We balance a 4.2 kg rotor for 3,000 rpm and need somewhere to take metal away at each end. That is this part's job, and it also keeps the magnets from creeping out endwise. It lies on the end of a steel hub, 60 mm across, on a 30 mm shaft. The hub has three M4 threads at radius 24, at 60°, 180° and 300°, and six open 8 mm channels at radius 22, at 30° and every 60° on. The magnets lie round the hub, from radius 30 to 34.8, and end 0.2 mm short of its face. At one end the part is clamped between the hub and a 38 mm shaft collar, with 3 mm between them. The stator's bore is 72 mm. Two to a motor, 6,000 a year.

The plate nearly touches the magnets' ends. Plain steel there would short their field, so it is stainless 304, which is hardly magnetic. A flat disc at 6,000 a year is blanked and pierced, then tumbled.

It is 3 mm thick, as the space at the collar asks. At 68 mm across it covers most of the magnets' depth, up to radius 34 of 34.8, and stays 2 mm clear of the stator's bore. The bore of 30.3 slips over the shaft.

The rim outside the screws is there to be drilled. A 5 mm hole 2 mm deep at radius 31 removes 0.31 g, or 10 g·mm. It is cut with a centre-cutting end mill, which leaves a flat floor 1 mm thick; an ordinary drill's point is 1.5 mm long, and at that depth would go through the plate and into a magnet. For grade G2.5 the rotor may keep about 17 g·mm at each end, so a hole or two is a useful step. The six 8 mm holes carry on the hub's channels.

CAD program (build123d, mm):

```python
"""Balancing plate."""

from math import cos, radians, sin
from build123d import *

CHANNELS = 6
LIGHT_D = 8
LIGHT_PCD = 44
PLATE_D, PLATE_T, PLATE_BORE = 68, 3, 30.3
PLATE_SCREW_R = 24
PLATE_SCREW_ANGLES = (60, 180, 300)
PLATE_CLEAR = 4.5


def polar(r, angle):
    return r * cos(radians(angle)), r * sin(radians(angle))


PLATE_SPOTS = [polar(PLATE_SCREW_R, a) for a in PLATE_SCREW_ANGLES]
LIGHT_SPOTS = [polar(LIGHT_PCD / 2, 360 / CHANNELS * (k + 0.5)) for k in range(CHANNELS)]

with BuildPart() as plate:
    with BuildSketch():
        Circle(PLATE_D / 2)
        Circle(PLATE_BORE / 2, mode=Mode.SUBTRACT)
        with Locations(*PLATE_SPOTS):
            Circle(PLATE_CLEAR / 2, mode=Mode.SUBTRACT)
        with Locations(*LIGHT_SPOTS):
            Circle(LIGHT_D / 2, mode=Mode.SUBTRACT)
    extrude(amount=PLATE_T)

result = plate.part
```
